Each motor of a racing quadcopter sits on an arm clamped between flat plates, and one piece must fit all four corners, same face up: 2,000 a year. Along the centreline from a datum near the craft's centre, an M3 bolt from below enters a press nut (flange 6 × 1 mm, shank 4.2 × 2 mm) at 21.57 mm, which must stay below the top face; a second M3 bolt passes at 31.3 mm, and the motor axis is at 110 mm, with M3 screws on 16 and 19 mm circles crossed at 45°, a 27.8 mm bell, and a shaft screw head 0.1 mm above the arm. Two planes at right angles, each 15.25 mm from the first bolt, bound the root, the centreline lying 44° from one or the other; the motor lifts with 10 N, crashes strike the end, and a 14 mm wide speed controller lies on top.

Stiffness at low mass points to carbon-epoxy, drilled and routed from 4 mm sheet in a symmetric 0/90 lay-up: the fibres along the arm stiffen it, and those across keep it from splitting at the bolts. The waist is 16 mm wide, enough for the speed controller. Over the 78.7 mm from the outer bolt to the motor, 10 N bends it 0.35 mm at 55 GPa. A 3 mm arm would bend 0.8 mm.

To fit every corner, the arm is symmetric. Its root is mitred at 46° to the centreline on both sides, which stays within the bounding planes at either hand.

A pocket 6.5 mm across and 1.2 mm deep sinks the nut's flange 0.2 mm below the face, so the plate above lies flat. The pad widens to about 26 mm under the motor. Its point ends 9.5 mm beyond the bell and takes head-on knocks. A 7 mm hole under the shaft gives the screw head clearance and lets a key reach it.

The part in CadQuery (millimetres):

```python
"""Arm. One piece for all four corners, pocket up."""

import math
import cadquery as cq

M3_CLEAR = 3.2
PRESS_SHANK_D = 4.2
MOTOR_RADIUS = 110  # half the diagonal
ARM_ANGLE = 44  # from the cross axis; each arm is centred on its stack bolt, so that one piece fits all four corners
BOLT_RADIUS = 31.3  # outer arm bolts, which carry the short standoffs
STACK = 30.5  # flight controller pattern, M3 on a 30.5 mm square; its bolts are the inner arm bolts
STACK_RADIUS = STACK / math.sqrt(2)
ARM_T = 4
ARM_ROOT_W, ARM_ROOT_GAP = 20, 0.2  # the mitred roots meet under the board
ARM_SIDE = [(26, ARM_ROOT_W / 2, 30), (44, 8, 60), (85, 8, 20), (96, 12.5, 15), (122.5, 13, 17)]
ARM_TIP, ARM_TIP_R = 134.3, 2.5
MOTOR_SPANS, MOTOR_RELIEF_D = (16, 19), 7  # four M3 in the 16 x 19 cross of 22xx motors
NUT_POCKET_D, NUT_POCKET_DEPTH = 6.5, 1.2  # sinks the press nut under the arm's face


def polar(radius, angle):
    return radius * math.cos(math.radians(angle)), radius * math.sin(math.radians(angle))


FOOT_WAYS = [45, 135, 225, 315]
MOTOR_HOLES = [polar(span / 2, way) for span, way in zip(2 * MOTOR_SPANS, FOOT_WAYS)]
ARM_HOLES = [(BOLT_RADIUS, 0), *[(MOTOR_RADIUS + x, y) for x, y in MOTOR_HOLES]]


def rounded(corners):
    """A polygon whose corners (x, y, radius) are each rounded."""
    points = [(x, y) for x, y, _ in corners]
    sketch = cq.Sketch().polygon([*points, points[0]])
    for x, y, radius in corners:
        sketch = sketch.reset().vertices(cq.selectors.NearestToPointSelector((x, y, 0))).fillet(radius)
    return sketch.reset()


def flip_y(corners):
    return [(x, -y, r) for x, y, r in corners]


point = STACK_RADIUS - (STACK - ARM_ROOT_GAP) / 2 / math.cos(math.radians(ARM_ANGLE))
side = [(point + ARM_ROOT_W / 2 * math.tan(math.radians(ARM_ANGLE)), ARM_ROOT_W / 2, 2), *ARM_SIDE]
outline = rounded([(point, 0, 2), *flip_y(side), (ARM_TIP, 0, ARM_TIP_R), *side[::-1]])

result = (
    cq.Workplane("XY")
    .placeSketch(outline)
    .extrude(ARM_T)
    .faces(">Z")
    .workplane(origin=(0, 0, 0))
    .pushPoints(ARM_HOLES)
    .hole(M3_CLEAR)
    .pushPoints([(STACK_RADIUS, 0)])
    .cboreHole(PRESS_SHANK_D, NUT_POCKET_D, NUT_POCKET_DEPTH)
    .pushPoints([(MOTOR_RADIUS, 0)])
    .hole(MOTOR_RELIEF_D)
)
```
